- Floor of a folding quadcopter's body; arms, landing gear and payload all hang on it.
- Datum: middle of the four motors, x right, y aft, in mm. Every point is mirrored about x = 0.
- Arm screws, 4.24 shank: (23, −216.5), (59.1, −221.6), (91, −122.5), (105.3, −88.9).
- Side walls, M3: (11.4, −187.5), (55.5, −178.5), (91.2, −151.1), (60.9, −42.8), (71, 1), (60.9, 44.8), (43.8, 61.9), (0, 72).
- Leg sockets, M3: (47, −115), (47, −45), (66, −80), (30, −85), (30, −75).
- Rubber mounts, M4: (66, −140), (31.5, 16).
- Flight controller: M3 on a 45 square about (0, 2), set square or turned 45°.
- A battery lead comes up from below; cables need tying points.
- Worst load: a rear arm presses down 180 N at its inner screw while its outer screw pulls up 198 N, shared with a like plate above.
- Outdoors; 3,000 a year.

The plate is a flat hole pattern that must be stiff and light, so I rout it from 2 mm carbon-fibre laminate. Its core plies run in four directions, because arms and legs load it from all sides. Routing needs no tool, and a changed hole costs nothing.

The outline is widest at the rear arm screws, where the largest couple enters, and draws in behind them. Arm holes are 4.3 mm: 0.06 mm over the shank, so the arms sit with little slack. M3 holes are 3.2 mm.

Eight controller holes on one circle of 31.8 mm radius serve both ways of mounting the board. The 29 mm hole inside them lets the battery lead up. Four curved slots, 4.5 mm wide, follow the deck and take cable ties. Further forward, at y −142.5, is a seat on four 18 mm spokes, with a 25 mm bore and M3 holes on a 48 mm square.

The model, in FreeCAD:

```python
"""Lower plate."""

import math
import FreeCAD as App
import Part
from FreeCAD import Vector

ARM_HEIGHT = 215
PLATE_T = 2
M3_HOLE, M4_HOLE = 3.2, 4.3
PLATE_EDGE = [(0, -236, 6), (5.5, -232.5, 3), (34, -233, 120), (66, -243.5, 40), (82, -242, 3), (88, -208, 3), (75, -200, 8), (124, -83, 2),
              (60, -55, 17), (83, 1, 104), (59, 60, 40), (0, 84, 104)]
NOSE_HOLE = (0, -226.5)
DECK_Y, DECK_HOLE_D, CONTROLLER_SQUARE = 2, 29, 45  # flight controller: 45 x 45 holes
SPOKED_Y, SPOKED_BORE, SPOKED_RING, SPOKE_W, SPOKED_SQUARE = -142.5, 25, (21, 36), 18, 48
SLOT_W = 4.5
SLOTS = [([(16.5, -54), (20, -41), (53, -19), (53.5, -2)], 22), ([(53, 10), (48, 54), (18, 59)], 32)]  # middle line, radius
CORNER_R = 1.6
WALL_R = 100
WALL_PITCH = 26
DECK_WALL_REACH, DECK_WALL_Y = 71, 1
FRONT_WALL_AT, FRONT_WALL_ANGLE = (55.5, -178.5), 24.5
FRONT_PIVOT = (23, -216.5)
FRONT_SWEEP = -8
REAR_PIVOT = (91, -122.5)
REAR_SWEEP = 67
LOCK_PITCH = 36.5
LEG_X = 47
LEG_Y = -80
FOOT_SCREWS = [(0, -35), (0, 35), (19, 0), (-17, -5), (-17, 5)]
DAMPERS = [(66, -140), (31.5, 16)]


def both_sides(half):
    """The corners of a right half, followed by their mirror images."""
    return [*half, *((-x, *rest) for x, *rest in reversed(half) if x)]


def corner_arc(before, corner, after, radius):
    """The start, middle and end of the arc that rounds a corner."""
    back = (before - corner).normalize()
    ahead = (after - corner).normalize()
    half = back.getAngle(ahead) / 2
    reach = radius / math.tan(half)
    middle = corner + (back + ahead).normalize() * (radius / math.sin(half) - radius)
    return corner + back * reach, middle, corner + ahead * reach


def rounded_edges(start, arcs):
    """Lines and arcs in turn, from a start point to the end of the last arc."""
    edges = []
    for first, middle, last in arcs:
        edges.append(Part.LineSegment(start, first).toShape())
        edges.append(Part.Arc(first, middle, last).toShape())
        start = last
    return edges


def outline(corners):
    """A polygon whose corners (x, y, radius) are rounded."""
    points = [Vector(x, y, 0) for x, y, radius in corners]
    arcs = [corner_arc(points[k - 1], points[k], points[(k + 1) % len(points)], corners[k][2]) for k in range(len(points))]
    return Part.Face(Part.Wire(rounded_edges(arcs[-1][2], arcs)))


def polar(radius, angle, about=(0, 0)):
    return about[0] + radius * math.cos(math.radians(angle)), about[1] + radius * math.sin(math.radians(angle))


def location(x, y, z=0, angle=0):
    return App.Placement(Vector(x, y, z), App.Rotation(Vector(0, 0, 1), angle))


def arm_place(pivot, sweep, side):
    return location(side * pivot[0], pivot[1], ARM_HEIGHT, sweep if side > 0 else 180 - sweep)


def spot(place):
    return place.Base.x, place.Base.y


SIDES = (1, -1)
ARMS = {"front right": arm_place(FRONT_PIVOT, FRONT_SWEEP, 1), "front left": arm_place(FRONT_PIVOT, FRONT_SWEEP, -1),
        "rear right": arm_place(REAR_PIVOT, REAR_SWEEP, 1), "rear left": arm_place(REAR_PIVOT, REAR_SWEEP, -1)}
PIVOTS = list(ARMS.values())
LOCKS = [arm * location(LOCK_PITCH, 0) for arm in PIVOTS]
ROOTS = [place for pair in zip(PIVOTS, LOCKS) for place in pair]
WALLS = [*(location(side * FRONT_WALL_AT[0], FRONT_WALL_AT[1], ARM_HEIGHT, 180 + side * FRONT_WALL_ANGLE) for side in SIDES),
         *(location(0, DECK_WALL_Y, ARM_HEIGHT, angle) * location(0, DECK_WALL_REACH) for angle in (-90, 0, 90))]
WALL_BOSSES = [polar(WALL_R, 90 + k * WALL_PITCH, (0, -WALL_R)) for k in (-1, 0, 1)]
WALL_SCREWS = [spot(wall * location(*boss)) for wall in WALLS for boss in WALL_BOSSES]
SOCKET_SCREWS = [(side * (LEG_X + x), LEG_Y + y) for side in SIDES for x, y in FOOT_SCREWS]
DAMPER_SPOTS = [(side * x, y) for x, y in DAMPERS for side in SIDES]


def holes(spots, diameter):
    return [Part.makeCylinder(diameter / 2, PLATE_T, Vector(x, y, 0)) for x, y in spots]


def main_plate():
    """The outline and the holes that both main plates share."""
    shape = outline(both_sides(PLATE_EDGE)).extrude(Vector(0, 0, PLATE_T))
    return shape.cut(holes(WALL_SCREWS, M3_HOLE) + holes([NOSE_HOLE], M4_HOLE))


def spoked_windows():
    inner, outer = SPOKED_RING
    inner_angle, outer_angle = (45 - math.degrees(math.asin(SPOKE_W / 2 / radius)) for radius in SPOKED_RING)
    a, b, c = (Vector(*polar(outer, angle), 0) for angle in (-outer_angle, 0, outer_angle))
    d, e, f = (Vector(*polar(inner, angle), 0) for angle in (inner_angle, 0, -inner_angle))
    edges = [Part.Arc(a, b, c).toShape(), Part.LineSegment(c, d).toShape(),
             Part.Arc(d, e, f).toShape(), Part.LineSegment(f, a).toShape()]
    window = Part.Face(Part.Wire(edges)).extrude(Vector(0, 0, PLATE_T))
    window = window.makeFillet(CORNER_R, [edge for edge in window.Edges if edge.BoundBox.ZLength > PLATE_T / 2])
    window.translate(Vector(0, SPOKED_Y, 0))
    return [window.rotated(Vector(0, SPOKED_Y, 0), Vector(0, 0, 1), angle) for angle in (0, 90, 180, 270)]


def cable_slot(points, radius):
    points = [Vector(x, y, 0) for x, y in points]
    arcs = [corner_arc(*corner, radius) for corner in zip(points, points[1:], points[2:])]
    edges = rounded_edges(points[0], arcs)
    edges.append(Part.LineSegment(arcs[-1][2], points[-1]).toShape())
    middle = Part.Wire(edges)
    return Part.Face(middle.makeOffset2D(SLOT_W / 2)).extrude(Vector(0, 0, PLATE_T))


cuts = [cable_slot([(side * x, y) for x, y in points], radius) for points, radius in SLOTS for side in SIDES]
cuts += holes([(0, DECK_Y)], DECK_HOLE_D)
cuts += holes([polar(CONTROLLER_SQUARE / math.sqrt(2), k * 45, (0, DECK_Y)) for k in range(8)], M3_HOLE)
cuts += holes([(0, SPOKED_Y)], SPOKED_BORE)
cuts += spoked_windows()
cuts += holes([(x * SPOKED_SQUARE / 2, SPOKED_Y + y * SPOKED_SQUARE / 2) for x in SIDES for y in SIDES], M3_HOLE)
cuts += holes(SOCKET_SCREWS, M3_HOLE)
cuts += holes([*DAMPER_SPOTS, *map(spot, ROOTS)], M4_HOLE)
plate = main_plate().cut(cuts)

result = plate
Part.show(result)
```
